The head of a toy figure sits on a steel strip, 1 mm thick and 11 mm wide, that leans 25° sideways. In a fall, allow 20 N sideways at the head's centre, 48.5 mm above the strip's lower bend. The strip alone would yield. Design a piece that props it from the frame plate on the side to which it leans.

The datum is the plate's outer face, at the middle of a tenon.
- The tenon belongs to the strip's foot. It is 3 x 1 mm, lies level, and passes the plate with 1 mm to spare for this piece, plus metal for a head.
- The plate's top edge is 4.5 mm above the tenon.
- The prop meets the strip's near face 4.6 mm inward and 31.7 mm up, in line with the tenon.
- The upper joint comes to lie inside the head. It is closed from the side, before the head is fitted.

Yearly need: 50,000.

A prop makes a triangle with the strip, so that a sideways push becomes push and pull along the two pieces. With their feet about 18 mm apart, 20 N at the head puts roughly 20 x 48.5/18 = 54 N into the prop. A strip of S355, 7 x 1 mm, carries that at 8 MPa in its straight run, and at about 54 x sin 40° x 3.25/1.17 = 96 MPa in the upper bend.

It is pierced, blanked and bent twice. The foot lies flat on the plate, with a slot of 3.3 x 1.3 mm over the tenon, whose peened head then holds plate and prop together. The first bend, of 15°, starts 0.2 mm above the plate's edge, so that the prop clears it and leans inward. The second, of 40° the other way, lays the top 6.5 mm flat against the leaning strip. A 2.1 mm hole there takes a 2 mm rivet.

CAD program (CadQuery, mm):

```python
"""Neck brace."""

import math
import cadquery as cq

PLATE = 0.8  # frame sheet
TAB_W = 3
TAB_PLAY = 0.3  # a slot is so much larger than its tab
SHAFT_HOLE = 2.1
FRAME_IN = 10.05
FRAME_OUT = FRAME_IN + PLATE
NECK_T = 1
NECK_Z = 144
NECK_X = 7
NECK_KNEE = 147.5
BRACE_W, BRACE_FOOT, BRACE_KNEE, BRACE_LEAN, BRACE_LAP = 7, 141, 149.2, 15, 6.5  # a brace makes a triangle of the neck
HEAD_LEAN = 25

LEAN, NOD = math.radians(BRACE_LEAN), math.radians(HEAD_LEAN)
NECK_BEND = NECK_T * 1.5  # mid-sheet radius of the neck bracket's knee
NECK_START = cq.Vector(NECK_X + NECK_T / 2 - NECK_BEND * (1 - math.cos(NOD)), 0, NECK_KNEE + NECK_BEND * math.sin(NOD))
NECK_SIDE = cq.Vector(math.cos(NOD), 0, math.sin(NOD))


def brace_run():
    """The neck brace's length between its bends."""
    way = cq.Vector(math.sin(LEAN), 0, math.cos(LEAN))
    side = cq.Vector(math.cos(LEAN), 0, -math.sin(LEAN))
    knee = cq.Vector(NECK_T - FRAME_OUT, 0, BRACE_KNEE)  # the centre of the lower bend
    return (-2.5 * NECK_T - (knee - side * (3 * NECK_T) - NECK_START).dot(NECK_SIDE)) / way.dot(NECK_SIDE)


BRACE_L = brace_run()


def along(start, length, angle):
    """The point (x, z) at a length from start, in a direction that rises by angle."""
    a = math.radians(angle)
    return start[0] + length * math.cos(a), start[1] + length * math.sin(a)


def brace():
    """Its foot lies outside the frame plate, under the head of the tenon of the neck bracket, which is the leaning strip; its top is riveted to the bracket inside the head.
    x runs upward and z inward, from the lower end of the foot's outer face; the brief's datum is at (3.5, 0, 1)."""
    t = NECK_T
    knee = BRACE_KNEE - BRACE_FOOT
    middle = (BRACE_LEAN - HEAD_LEAN) / 2

    # centres of the two bends
    low = (knee, 2 * t)
    high = along(along(low, BRACE_L, BRACE_LEAN), 3 * t, BRACE_LEAN - 90)

    # ends of the lap's two faces
    tip_under = along(along(high, t, 90 - HEAD_LEAN), BRACE_LAP, -HEAD_LEAN)
    tip_over = along(along(high, 2 * t, 90 - HEAD_LEAN), BRACE_LAP, -HEAD_LEAN)

    body = (
        cq.Workplane("XZ")
        .moveTo(0, 0)
        .lineTo(knee, 0)
        .threePointArc(along(low, 2 * t, BRACE_LEAN / 2 - 90), along(low, 2 * t, BRACE_LEAN - 90))
        .lineTo(*along(high, t, 90 + BRACE_LEAN))
        .threePointArc(along(high, t, 90 + middle), along(high, t, 90 - HEAD_LEAN))
        .lineTo(*tip_under)
        .lineTo(*tip_over)
        .lineTo(*along(high, 2 * t, 90 - HEAD_LEAN))
        .threePointArc(along(high, 2 * t, 90 + middle), along(high, 2 * t, 90 + BRACE_LEAN))
        .lineTo(*along(low, t, BRACE_LEAN - 90))
        .threePointArc(along(low, t, BRACE_LEAN / 2 - 90), (knee, t))
        .lineTo(0, t)
        .close()
        .extrude(BRACE_W / 2, both=True)
    )

    # rounded corners of the foot and of the lap
    lap = cq.Plane(
        origin=(tip_under[0], 0, tip_under[1]),
        xDir=(math.cos(NOD), 0, -math.sin(NOD)),
        normal=(math.sin(NOD), 0, math.cos(NOD)),
    )
    body = body.edges("|Z").fillet(1.5)
    body = body.edges(cq.selectors.ParallelDirSelector(lap.zDir)).fillet(1.5)

    # slot for the tenon, and rivet hole
    slot = (
        cq.Workplane("XY")
        .box(t + TAB_PLAY, TAB_W + TAB_PLAY, 4 * t)
        .edges("|Z")
        .fillet(0.15)
        .translate((NECK_Z + t / 2 - BRACE_FOOT, 0, 0))
    )
    rivet = cq.Workplane(lap).center(-BRACE_LAP / 2, 0).circle(SHAFT_HOLE / 2).extrude(2 * t, both=True)
    return body.cut(slot).cut(rivet)


result = brace()
```
